There is a service opening in the underside of the robot's second arm, below the elbow. We need a removable plate to close it and to carry three rubber grommets, through which the customer brings air hoses and a signal cable to the gripper.

With the elbow axis as datum and x towards the arm's rear end, the opening runs from x = -42 to 43 mm and is 96 mm wide. The arm is 130 mm wide and ends at x = 56 mm; a lower cover begins at x = -62 mm. M4 threads are at x = -36 and 41 mm, y = ±54 mm. The connectors inside stand above x = 26 mm, at y = 0 and ±31 mm. The grommets snap into 22 mm holes in 1.2 mm sheet. Their lips are 28 mm across outside and 26 mm inside. It's dry indoors. Quantity 400 a year.

The grommets set the thickness: their groove fits 1.2 mm sheet. The plate carries little else, so it is flat 5052 aluminium, laser-cut and anodised.

It measures 92 × 122 mm and overlaps the opening by 3 mm at the front, 4 mm at the rear and 13 mm at each side. The wide sides take the four M4 screws, in 4.5 mm holes. The plate stays 4 mm inside the arm's sides, so its edge does not stand out where it could catch.

Three 22 mm holes lie straight below the connectors, and hoses need no bend to reach them. At 31 mm spacing there are 9 mm of sheet between the holes, and the outer lips keep 3 mm apart. The inner lips reach y = ±44 mm and x = 39 mm, so they stay clear of the opening's edge and can snap in fully.

The part in CadQuery (millimetres):

```python
"""Elbow plate."""

import cadquery as cq

CLEAR = {3: 3.4, 4: 4.5, 5: 5.5, 6: 6.6, 8: 9}
SKIN = 1.2

COVER_HALF = 61
GROMMET_X = 26
GROMMET_PITCH = 31
ELBOW_PLATE_X = (-45, 47)
ELBOW_SCREWS = [(x, y) for x in (-36, 41) for y in (-54, 54)]
GROMMETS = [(GROMMET_X, y) for y in (-GROMMET_PITCH, 0, GROMMET_PITCH)]
GROMMET_HOLE = 22

plate = (
    cq.Workplane("XY")
    .moveTo(sum(ELBOW_PLATE_X) / 2, 0)
    .rect(ELBOW_PLATE_X[1] - ELBOW_PLATE_X[0], 2 * COVER_HALF)
    .extrude(-SKIN)
    .edges("|Z")
    .fillet(2)
    .faces(">Z")
    .workplane(origin=(0, 0, 0))
    .pushPoints(GROMMETS)
    .hole(GROMMET_HOLE)
    .faces(">Z")
    .workplane(origin=(0, 0, 0))
    .pushPoints(ELBOW_SCREWS)
    .hole(CLEAR[4])
)

result = plate
```
